Slurry leaves a dredge pump through a bolted hose connection on top of its casing. The joint between them must be tight.

- Datum: the outlet's axis.
- The casing's face is ground flat and has a 64 mm opening. On its outer side the face ends 42 from the axis.
- The hose connection is a tube, 66 inside and 76 outside, in a steel flange. The flange is a disc of 98 with two arms, 32 wide, each rounded about a screw.
- Two M10 screws, 58 to either side, pull it down. There are no others.
- The pump gives up to 3 bar. Sand and stones up to 15 mm pass through.
- Traces of hydraulic oil may be in the water.
- The owner opens the joint to clear blockages.
- 40 a year, plus spares.

With only two screws the pressure on the joint is uneven, so the seal has to be soft enough to follow the faces. NBR does that and stands oil. It is cut from 2 mm sheet and squeezed to 1.6, a fifth of its thickness.

The bore is 70, 4 more than the tube's. Before it is squeezed, it stays 3 mm back from the edge of the casing's opening. From there to the 98 mm rim the rubber is 14 wide, of which at least 7 bears on the casing, and it lies under the tube's end as well as the flange.

A bore of 66, like the tube's, is too small. Rubber keeps its volume, so 16 by 2 becomes 20 by 1.6: about 2 mm more on each side, which leaves 1 mm hanging in the flow for stones to tear. From a bore of 70 the rubber spreads by 1.75 a side, to a bore of 66.5, and stays behind the edge of the casing's opening.

The two arms with 11 mm holes follow the flange. They locate the gasket on the screws and keep the flange level when it is tightened. At worst, 3 bar over the whole 98 mm disc lifts with 2.3 kN, or 1.1 kN a screw, which M10 holds easily.

The part in CadQuery (millimetres):

```python
"""Outlet gasket."""

import cadquery as cq

SIDES = (-1, 1)  # right, left
CLEAR = {4: 4.5, 6: 6.6, 8: 9, 10: 11, 12: 13.5, 20: 22}  # clearance holes
PACKING_T = 2
PACKING_BACK = 2  # from the tube's bore back to the gasket's: room for the rubber to spread when it is squeezed
OUTLET_BORE = 66
OUTLET_SCREWS = 58
TAIL_D = 76

OUTLET_HOLES = [(0, s * OUTLET_SCREWS) for s in SIDES]
bore = OUTLET_BORE + 2 * PACKING_BACK
t = PACKING_T

flange = (
    cq.Workplane("XY")
    .circle(TAIL_D / 2 + 11)
    .extrude(t)
    .union(cq.Workplane("XY").slot2D(2 * OUTLET_SCREWS + 32, 32, 90).extrude(t))
    .faces(">Z")
    .workplane(origin=(0, 0, 0))
    .hole(bore)
    .pushPoints(OUTLET_HOLES)
    .hole(CLEAR[10])
)

result = flange
```
